Crosspiece for the front or rear of one tier in a robot's three-tier bin rack; six a robot, 900 a year.

- Datum: the tier's middle height and the rack's centreline.
- It lies on the outer faces of two 20 x 20 mm posts, centred 160 mm each side. M5 screws pass through it and the posts, 11.5 mm above and below the datum.
- A shelf hangs from it by two M5 screws at the datum height, 80 mm each side. The heaviest shelf weighs about 42 kg with its bin, half of it on each crosspiece.
- A guard stands on top: two 6 mm rods, bonded in, 110 mm each side.
- The rack rises past a fixed mast whose screw heads are 35.2 mm from the posts' faces. A finger gap of 25 mm must remain.
- Hands touch it at every loading.

The finger gap leaves 35.2 - 25 = 10.2 mm for this piece, so it is a flat 10 mm plate with nothing standing out over the mast's width. It is laser-cut from 6061-T6, chamfered, drilled, tapped and powder-coated black.

**Load.** Each shelf screw carries about 103 N, 80 mm from the post: 8.2 N m. On a section 36 mm high and 10 mm thick that is 4 MPa, so the height is set by the two post screws, 23 mm apart, and not by strength.

**Ends.** A gusset hangs 14 mm below the bar at each end and overlaps the post's face, where the contact is 49 mm tall between the chamfers.

**Threads.** The shelf's M5 holes are tapped in the plate, so there are no nuts toward the mast.

**Guard.** Two 6.3 mm holes, 10.5 mm deep, are drilled into the top edge at mid-thickness. They leave almost 2 mm of wall on each side, and 1.35 mm at the mouth, beside the chamfer.

**Edges.** A plain laser-cut outline would be square and sharp on both faces, where hands touch it at every loading. So a 0.5 mm chamfer runs all round both faces, cut before the powder coat.

The model, in CadQuery:

```python
"""Rack end bar. x across the robot, y up. A gusset at each end bears on the post."""

import cadquery as cq

CLEAR = {3: 3.4, 4: 4.5, 5: 5.5, 6: 6.6, 8: 9}
RACK_PITCH = 320
PROFILE = 20
TIER_H = 36
PORT_Z = 11.5
END_BAR_T = 10
SHELF_SCREW_Y = 80
GUARD_HOLE = 6.3
STANCHION_SEAT = 10.5
END_STANCHIONS = (-110, 110)
EDGE_CHAMFER = 0.5  # round both faces, for the hands that load the rack


def outline(*corners):
    """A bar of this polygon; each corner is rounded to its third number."""
    bar = cq.Workplane("XY").polyline([c[:2] for c in corners]).close().extrude(END_BAR_T)
    for x, y, r in corners:
        bar = bar.edges(cq.selectors.NearestToPointSelector((x, y, END_BAR_T / 2))).fillet(r)
    return bar


def symmetric(*half):
    return outline(*half, *[(-x, y, r) for x, y, r in reversed(half)])


post, h = RACK_PITCH / 2, TIER_H / 2
end = post + PROFILE / 2

part = symmetric((post - 30, -h, 6), (post - 12, -h - 14, 2), (post - 3, -h - 14, 2), (post - 3, -h, 1), (end, -h, 3), (end, h, 3))
part = part.faces("<Z or >Z").edges().chamfer(EDGE_CHAMFER)

post_holes = cq.Workplane("XY").rarray(RACK_PITCH, 2 * PORT_Z, 2, 2).circle(CLEAR[5] / 2).extrude(END_BAR_T)
shelf_holes = cq.Workplane("XY").pushPoints([(s * SHELF_SCREW_Y, 0) for s in (-1, 1)]).circle(5 / 2).extrude(END_BAR_T)
guard_holes = (
    cq.Workplane("XZ", origin=(0, h, 0))
    .pushPoints([(x, END_BAR_T / 2) for x in END_STANCHIONS])
    .circle(GUARD_HOLE / 2)
    .extrude(STANCHION_SEAT)
)

result = part.cut(post_holes).cut(shelf_holes).cut(guard_holes)
```
